The innermost tube of a telescopic boom ends in a fork that carries a vacuum head for glass. This part ties the tube's front end to the fork's two cheeks.

Heights are from the tube's axis:
- S355 tube, 80 mm wide, 120 mm high, 8 mm wall, cut square at this part;
- cheeks 12 mm thick with inner faces 105 mm apart, reaching well above and below the tube;
- a second cross plate surrounds the tube further back, 120 mm away between mid-planes;
- an M16 nut on that second plate, 140 mm up and 32 mm to the left, is tightened with a socket from the front.

An 800 kg pane and the head bend the joint with about 10.5 kNm. The two plates pass this on as roughly 90 kN, one up and one down. Outdoor use; 150 a year.

A plain rectangle does this job: 105 × 178 mm, laser-cut from 12 mm S355, the same steel as the tube and cheeks it is welded to. It has no opening. The tube butts against it and can be welded all round.

The width fills the space between the cheeks. The height runs from 88 mm below the tube's axis to 90 mm above, leaving 28 and 30 mm beyond the tube for the fillet. It stops there because the nut behind is at 140 mm. The 50 mm between the plate's top edge and the nut's axis lets a socket pass over.

The 90 kN leaves through the two side edges, 2 × 178 × 12 = 4,270 mm², at about 21 MPa in shear. Thinner plate would carry that too, but 12 mm matches the cheeks and needs no separate sheet.

The part in FreeCAD (millimetres):

```python
"""Fork end. X runs across and Y up, with the tube's axis at x = 0, y = 200; the tube butts against the face at z = 0."""

import FreeCAD as App
import Part
from FreeCAD import Vector

PLATE = 12
SHIM, SHIM_PLAY = 2, 0.5  # a fork is welded within 2, and its shims are chosen to leave this play
FORK_GAP = SHIM + SHIM_PLAY
JIB_Y = 67
FORK_Y = JIB_Y - FORK_GAP - PLATE

end = Part.makeBox(2 * FORK_Y, 290 - 112, PLATE, Vector(-FORK_Y, 112, 0))

result = end
Part.show(result)
```
